- Holds one landing leg under the body plate of a quadcopter. The leg must come out without tools.
- Datum: the point where the leg's axis meets the plate's underside; x points outward.
- The leg is a 6 mm tube, pointing down and outward, 28° from plumb. Its top end is 11 mm along the axis, and its foot touches down 97 mm outward.
- The plate, 1.5 mm thick, has 3.2 mm holes at x = 7 and -14 for M3 x 6 screws from above.
- A bought M3 thumb screw with a 6 mm stud secures the leg.
- Inward room under the plate ends at x = -18.6.
- Load: 8.6 N upward at the foot when standing, several times that on a hard landing.
- Grass and gravel; 1,200 a year.

The foot's load levers the bracket about its outer edge. With that edge at x = 12 and the inner screw at -14, standing asks 8.6 N x 85 / 26, or 28 N, of the inner screw. That is why the flat foot reaches inward to x = -18.

I mill the profile from aluminium 6061-T6, 10 mm wide, then drill the socket and threads in a jig and anodise it. The socket is 6.2 mm in diameter and grips 16 mm of leg. Its blind end sets the leg's height, and a chamfered mouth helps it in.

The thumb screw enters from the outer side, where fingers reach it. There the wall is 3.9 mm, enough for nearly eight M3 threads; the inner wall is 2.4 mm. The foot is 4 mm thick and tapped, so no nuts are needed. Radii of 3.5 mm blend it into the socket.

CAD program (CadQuery, mm):

```python
"""Leg bracket."""

import math
import cadquery as cq

M3 = 3
M3_CORE = 2.5
LEAD_IN = 0.5
SPLAY = 28
BRACKET_T, BRACKET_FOOT = 10, 4
BRACKET_HEEL, BRACKET_TOE, BRACKET_SCREWS = 12, -18, (7, -14)  # from the leg's axis
BRACKET_THREAD, BRACKET_PILOT = 5.4, 6.3
SOCKET_D, SOCKET_FLOOR, SOCKET_END = 6.2, 11, 27  # along the leg
SOCKET_OUT, SOCKET_IN, SOCKET_BLEND = 7, 5.5, 3.5
DRILL_POINT = 118
THUMB_AT = 20.5


def on_leg(along, out):
    """The point of a bracket's profile so far down the leg's axis, and so far outside it."""
    turn = math.radians(SPLAY)
    return (along * math.sin(turn) + out * math.cos(turn), out * math.sin(turn) - along * math.cos(turn))


def drilled(diameter, depth):
    """A blind hole down from the origin, with the drill's point."""
    point = diameter / 2 / math.tan(math.radians(DRILL_POINT / 2))
    return (
        cq.Workplane("XZ")
        .polyline([(0, 0), (0, -depth - point), (diameter / 2, -depth), (diameter / 2, 0)])
        .close()
        .revolve(360, (0, 0, 0), (0, 1, 0))
    )


def bracket_body():
    """x outward, z up; the leg's axis meets the bottom plate at the origin."""
    sin, cos = math.sin(math.radians(SPLAY)), math.cos(math.radians(SPLAY))
    heel = on_leg((BRACKET_HEEL - SOCKET_OUT * cos) / sin, SOCKET_OUT)
    instep = on_leg((BRACKET_FOOT - SOCKET_IN * sin) / cos, -SOCKET_IN)
    at_heel, at_instep = [cq.selectors.NearestToPointSelector((x, 0, z)) for x, z in (heel, instep)]
    return (
        cq.Workplane("XZ")
        .polyline([
            (BRACKET_TOE, 0),
            (BRACKET_TOE, -BRACKET_FOOT),
            instep,
            on_leg(SOCKET_END, -SOCKET_IN),
            on_leg(SOCKET_END, SOCKET_OUT),
            heel,
            (BRACKET_HEEL, 0),
        ])
        .close()
        .extrude(BRACKET_T / 2, both=True)
        .edges(at_heel + at_instep)
        .fillet(SOCKET_BLEND)
    )


heel, toe = BRACKET_SCREWS

lead_in = cq.Solid.makeCone(SOCKET_D / 2, SOCKET_D / 2 + LEAD_IN, LEAD_IN, pnt=cq.Vector(0, 0, -LEAD_IN))
socket = (
    drilled(SOCKET_D, SOCKET_END - SOCKET_FLOOR)
    .union(lead_in)
    .translate((0, 0, SOCKET_END))
    .rotate((0, 0, 0), (0, 1, 0), 180 - SPLAY)
)
thumb = (
    cq.Workplane("YZ", origin=(0, 0, -THUMB_AT))
    .circle(M3 / 2)
    .extrude(SOCKET_OUT)
    .rotate((0, 0, 0), (0, 1, 0), -SPLAY)
)
pilot = drilled(M3_CORE, BRACKET_PILOT).translate((heel, 0, 0))
screws = cq.Workplane("XY").pushPoints([(heel, 0), (toe, 0)]).circle(M3 / 2).extrude(-BRACKET_THREAD)

result = bracket_body().cut(socket).cut(thumb).cut(pilot).cut(screws)
```
